Where the torso's front and rear shells meet the side covers, long plastic edges run side by side with a 0.8 mm gap. A hand can push the shell's edge in. We want a small support behind the seam, eight to a robot, 1,200 a year.

It is fixed to the side cover and must let the torso shell lift straight off. Take x outward from the robot's centre plane and y outward from its middle, toward the shell:

- Torso shell, inner face: through (178, 161.8), (182.5, 158.5) and (187, 154.1), where it ends.
- Side cover, inner face: starts at x = 187.8 and follows a 35 mm radius about (166, 126.5).

A thumb presses the shell's edge with 30 N. Both covers are painted ABS, formed, and scatter by a few tenths.

This is a bracket with one bonded half and one free half. ABS bonds well to the ABS cover, and a flat profile can be routed from 12 mm plate without any mould. It is not laser cut: ABS this thick melts and burns, and its fumes contain hydrogen cyanide.

The bonded edge follows the cover's inner radius less 0.15 mm for glue, from x = 187.8 to 199. The free edge reaches 9 mm under the torso shell, to x = 178, and stays 0.3 mm clear of it. The shell can therefore lift off, and a thumb closes the gap before the edge moves far.

The back slopes, so the lug thickens from about 4 mm at its free end to about 6 mm at the seam, measured square to the back. With 30 N at the tip, the seam section sees 30 × 12.2 = 366 N mm. On 12 × 6² / 6 = 72 mm³, that is about 5 MPa.

The model, in CadQuery:

```python
"""Seam lug. Bonded into a side cover; a torso shell's edge lies over its free end, 0.3 clear of it."""

import math
import cadquery as cq

WALL = 3  # formed ABS covers
LUG_T = 12  # ABS plate for the lugs that lap the covers' seams
BOND = 0.15  # glue line
TORSO_HALF = 187
TORSO_FRONT = 186
TORSO_TOP = 872
BELLY_Z, BELLY_R, HEM_Z, HEM_R = 510, 2000, 300, 62
CROWN = 17
EDGE_ROLL = 11
SEAM = 0.8
SIDE_X, SIDE_ROUND, SIDE_GROW = 204, 38, 6.5
SEAM_LUG_X = (178, 199)
LUG_PLAY = 0.3


def torso_arcs(x):
    """Centre (y, z) and radius of the shoulder, the belly and the hem at x, and how far the edge rolls in there. Only here, y runs away from the shell."""
    belly = BELLY_R - TORSO_FRONT + CROWN * (x / TORSO_HALF) ** 2
    rise = TORSO_TOP - BELLY_Z
    top = (BELLY_R**2 - belly**2 - rise**2) / (2 * (BELLY_R - rise))
    hem = belly - math.sqrt((BELLY_R - HEM_R) ** 2 - (BELLY_Z - HEM_Z) ** 2)
    return ((0, TORSO_TOP - top), top), ((belly, BELLY_Z), BELLY_R), ((hem, HEM_Z), HEM_R), EDGE_ROLL * (x / TORSO_HALF) ** 14


def belly_depth(x, inset):
    """How far the front surface, moved inward by inset, lies from the robot's middle (y = 0) at x, at the height BELLY_Z."""
    _, (centre, r), _, roll = torso_arcs(x)
    return r - centre[0] - roll - inset * math.hypot(1, 14 * roll / x)


(free, fast), r = SEAM_LUG_X, SIDE_ROUND - WALL - BOND
centre = (SIDE_X - SIDE_ROUND, belly_depth(TORSO_HALF, 0) + SIDE_GROW - SIDE_ROUND)
under_shell = [(x, belly_depth(x, WALL + LUG_PLAY)) for x in (free, (free + TORSO_HALF) / 2, TORSO_HALF)]
in_cover = [(x, centre[1] + math.sqrt(r**2 - (x - centre[0]) ** 2)) for x in (TORSO_HALF + SEAM, (TORSO_HALF + fast) / 2, fast)]

result = (
    cq.Workplane("XY")
    .moveTo(*under_shell[0])
    .threePointArc(under_shell[1], under_shell[2])
    .lineTo(*in_cover[0])
    .threePointArc(in_cover[1], in_cover[2])
    .lineTo(fast - 6, in_cover[2][1])
    .lineTo(free, under_shell[0][1] - 6)
    .close()
    .extrude(LUG_T)
)
```
